The robot's base is open underneath, and we need a plate to close it. The floor is the datum.

A recess in the base's sole, 486 mm across, has its seat 10 mm above the floor; the seat is a ring from 444 mm outwards. It has twelve M6 threads, evenly spaced on a 466 mm circle, with the rearmost two 15° to either side of straight back. Inside the base, a loop of cables weighing a few kilograms lies on the plate and slides over it as the robot turns. Condensation collects there too. A drain and breather plug, M12x1 with a head 5 mm high, has to go in 205 mm behind the centre, where a groove in the sole leads outside.

Nothing may touch the floor, or the base won't sit flat. Coolant runs about underneath. 300 a year.

The 10 mm recess decides the thickness. With 3 mm of sheet and M6 screw heads 6 mm high, 1 mm is left above the floor; 4 mm sheet would put the heads on it. Three millimetres also gives the M12x1 drain plug three turns of thread, enough for a plug that carries no load.

The plate is a plain disc, 484 mm across, laser-cut from DC01 and tapped for the drain. It has 1 mm of play all round in its recess. Twelve screws on a 466 mm circle stand about 122 mm apart and hold the rim tight against its film of sealant.

The upper side has no ribs or bends, so the cables have nothing to catch on. Zinc plating protects it from condensation above and coolant below.

The part in OpenSCAD (millimetres):

```openscad
// Floor plate. z = 0 is its upper side, which lies against the seat 10 mm above the floor; z points down, and -x to the rear.

$fn = 96;

eps = 0.01;

clearance_m6 = 6.6;

thickness = 3;
floor_plate_r = 242;
screw_circle_d = 466;
screw_count = 12;
screw_start = 15;
base_drain = [-205, 0];
drain_thread_d = 12;

module bolt_circle(d, count, start = 0) {
    for (k = [0 : count - 1])
        rotate([0, 0, start + 360 * k / count])
            translate([d / 2, 0, 0])
                children();
}

module hole(d) {
    translate([0, 0, -eps])
        cylinder(d = d, h = thickness + 2 * eps);
}

// closes the base, and the harness loop glides on it
difference() {
    cylinder(r = floor_plate_r, h = thickness, $fn = 360);

    bolt_circle(screw_circle_d, screw_count, screw_start)
        hole(clearance_m6);

    translate(base_drain)
        hole(drain_thread_d);
}
```
